A small pneumatic piston has to be clamped to the end of its rod, and no air may leak along the joint. Measure from the seat in the piston, positive to the rear.
- Piston: the seat lies 3.8 mm deep in an 8.5 mm bore. A 5.5 mm hole leads on through 2.4 mm of aluminium.
- Rod: M5 thread, 7 mm deep, starting at -2.4 mm.
- Cylinder cap: an 11 mm recess whose floor is at 6.6 mm when the piston is fully back.
- Load: 435 N of pull, 60 times a minute; the joint must never open.
- Air: 6 bar, dry. It is fitted from the rear with a hand tool.
- Quantity: 2,000 a year.

A standard screw head has no place for a seal, so I turn an M5 bolt from cold-drawn stainless 303. The head is 8.3 mm across, with a groove for a 6 x 1.5 mm O-ring. The groove root is 6.1 mm, which squeezes the cord by a fifth in the 8.5 mm bore.

The shank is 8 mm long and reaches 5.6 mm into the rod. At 3.5 N m the preload is about 3.5 / (0.2 × 0.005) = 3,500 N, eight times the pull. I estimate that settling takes about half of it, which is to be tested. On the 14.2 mm² thread section the full preload is 246 MPa. A 0.2 mm fillet eases the corner under the head.

The head is 5 mm high and stays 1.6 mm clear of the cap's recess. The height keeps most of the 4 mm hexagon socket above the O-ring groove; where they overlap, 0.7 mm of wall remains at the corners. The socket is broached in a drilled pilot.

CAD program (CadQuery, mm):

```python
"""Piston bolt. z = 0 under the head"""

import math
import cadquery as cq

M5 = (5, 0.8, 4.2)
DRILL_POINT = 118
EDGE = 0.3  # usual chamfer
BREAK = 0.2  # chamfer on thin lands
BOLT_BORE = 8.5
BOLT_L, BOLT_HEAD_D, BOLT_HEAD_H = 8, 8.3, 5
BOLT_GROOVE_Z = 1.2
BOLT_FILLET = 0.2
BOLT_TIP = 0.6
SOCKET_AF, SOCKET_DEPTH, SOCKET_DRILLED = 4, 2.2, 2.6  # for a 4 mm hexagon key
ORING_GROOVE_W = 1.9
ORING_GLAND = 1.2
BOLT_ROOT = BOLT_BORE - 2 * ORING_GLAND


def point_length(d, angle=DRILL_POINT):
    """Length of a drill's point."""
    return d / 2 / math.tan(math.radians(angle / 2))


def half_section(*points):
    """A closed outline of (radius, z), to revolve about z."""
    return cq.Workplane("XZ").polyline(points).close()


shank, head, root = M5[0] / 2, BOLT_HEAD_D / 2, BOLT_ROOT / 2
groove_end, top, drilled = BOLT_GROOVE_Z + ORING_GROOVE_W, BOLT_HEAD_H, BOLT_HEAD_H - SOCKET_DRILLED
bolt = half_section(
    (0, -BOLT_L), (shank - BOLT_TIP, -BOLT_L), (shank, BOLT_TIP - BOLT_L), (shank, 0),
    (head - BREAK, 0), (head, BREAK), (head, BOLT_GROOVE_Z), (root, BOLT_GROOVE_Z),
    (root, groove_end), (head, groove_end), (head, top - EDGE), (head - EDGE, top), (0, top),
).revolve(360, (0, 0, 0), (0, 1, 0))
bolt = (
    bolt.edges("%CIRCLE")
    .filter(lambda e: abs(e.Center().z) < BREAK / 2)
    .sort(lambda e: e.radius())[0]
    .fillet(BOLT_FILLET)
)

# Hexagon socket, broached in a drilled pilot
pilot = half_section(
    (0, top), (SOCKET_AF / 2, top), (SOCKET_AF / 2, drilled), (0, drilled - point_length(SOCKET_AF))
).revolve(360, (0, 0, 0), (0, 1, 0))
socket = (
    cq.Workplane("XY", origin=(0, 0, top))
    .polygon(6, SOCKET_AF / math.cos(math.radians(30)))
    .extrude(-SOCKET_DEPTH)
)

result = bolt.cut(pilot).cut(socket)
```
